This pinion raises and lowers a welding arm through a rack of module 4, 20° pressure angle. We build 60 a year.

Datum is the gearbox's mounting face, on the back of a 20 mm steel plate. The shaft passes through an 86 mm hole in the plate, and the pinion must go in through that hole with the gearbox. The shaft is 30 mm in diameter with an 8 × 7 mm key. Its shoulder is at 7 mm and its end at 62 mm. The rack's teeth lie between 25 and 65 mm, where a guide bar begins. The gearbox can be placed to suit your pitch circle.

Output is 4.7 rpm and the arm should move at about 1 m/min. The rack force is 3 kN in normal use and 6 kN at most. Flux dust gets everywhere.

The hole sets the upper limit on teeth: 20 would measure 88 mm over the tips. Below 17 the roots are undercut. Eighteen gives 80 mm over the tips, 3 mm of clearance all round, and 4.7 × π × 72 = 1.06 m/min.

The teeth are 38 mm wide and run from 25 to 63 mm, 2 mm short of the guide bar. An 18 mm long hub of 56 mm diameter fills the space back to the shoulder and takes an M8 set screw opposite the keyway.

At 6 kN the torque is 216 N m, and the teeth bend at about 130 MPa. Over the keyway 12 mm of metal remains below the tooth roots. I use 42CrMo4, turned and hobbed. The teeth are hardened against the dust, and the bore is ground afterwards.

The part in CadQuery (millimetres):

```python
"""Lift pinion. z = 0 is the hub's end, on the shaft's shoulder, 7 mm from the gearbox's mounting face; z runs away from the gearbox."""

from math import acos, cos, hypot, pi, radians, sin, tan
import cadquery as cq

BOTH = (-1, 1)
KEYS = {30: (8, 7, 4)}  # DIN 6885: width, height, depth in the shaft
PRESSURE_ANGLE, BACKLASH = 20, 0.15

module, teeth, width, bore, hub, hub_length = 4, 18, 38, 30, 56, 18
length = hub_length + width


def toothed():
    """Gear with involute teeth, one of them on +x; its bore and keyway are cut later."""
    pitch_r, angle = module * teeth / 2, radians(PRESSURE_ANGLE)
    base, tip, root = pitch_r * cos(angle), pitch_r + module, pitch_r - 1.25 * module
    low = max(base, root)

    def point(r, side, tooth):
        lean = acos(min(base / r, 1))
        half = ((pi * module - 2 * BACKLASH) / (4 * pitch_r) + tan(angle) - angle - tan(lean) + lean) * max(base / r, 1)
        return r * cos(tooth + side * half), r * sin(tooth + side * half)

    step = 2 * pi / teeth
    profile = cq.Workplane("XY", origin=(0, 0, hub_length)).moveTo(*point(root, -1, 0))
    for k in range(teeth):
        rising, falling = [
            [point(low + (tip - low) * f * f, side, k * step) for f in (0, 0.3, 0.55, 0.8, 1)] for side in BOTH
        ]
        profile = (
            profile.lineTo(*rising[0])
            .spline(rising[1:], includeCurrent=True)
            .threePointArc(point(tip, 0, k * step), falling[-1])
            .spline(falling[-2::-1], includeCurrent=True)
            .lineTo(*point(root, 1, k * step))
            .threePointArc(point(root, 0, (k + 0.5) * step), point(root, -1, (k + 1) * step))
        )
    return (
        profile.close()
        .extrude(width)
        .edges("|Z")
        .filter(lambda e: hypot(e.Center().x, e.Center().y) < root + 0.001)
        .fillet(0.35 * module)
    )


def turned():
    """Turned blank with its bore, the standing corners chamfered."""
    hub_r, tip, bore_r = hub / 2, module * (teeth + 2) / 2, bore / 2
    rim = [
        (hub_r - 1, 0),
        (hub_r, 1),
        (hub_r, hub_length),
        (tip - 0.5, hub_length),
        (tip, hub_length + 0.5),
        (tip, length - 1),
        (tip - 1, length),
    ]
    core = [(bore_r + 0.5, 0), (bore_r, 0.5), (bore_r, length - 0.5), (bore_r + 0.5, length)]
    return cq.Workplane("XZ").polyline(rim + core[::-1]).close().revolve(360, (0, 0, 0), (0, 1, 0))


def hub_keyway():
    """Width of a hub's keyway, and its floor from the axis."""
    key_width, height, depth = KEYS[bore]
    return key_width, bore / 2 + height - depth + 0.3


key_width, floor = hub_keyway()
keyway = cq.Workplane("XY").box(floor, key_width, 400, centered=(False, True, True))

# threads stand at their major diameter
set_screw_hole = (
    cq.Workplane("YZ", origin=(-hub / 2, 0, hub_length / 2))
    .circle(8 / 2)
    .extrude((hub - bore) / 2 + 1)
)

result = (
    toothed()
    .union(cq.Workplane("XY").circle(hub / 2).extrude(hub_length))
    .intersect(turned())
    .cut(keyway)
    .cut(set_screw_hole)
)
```
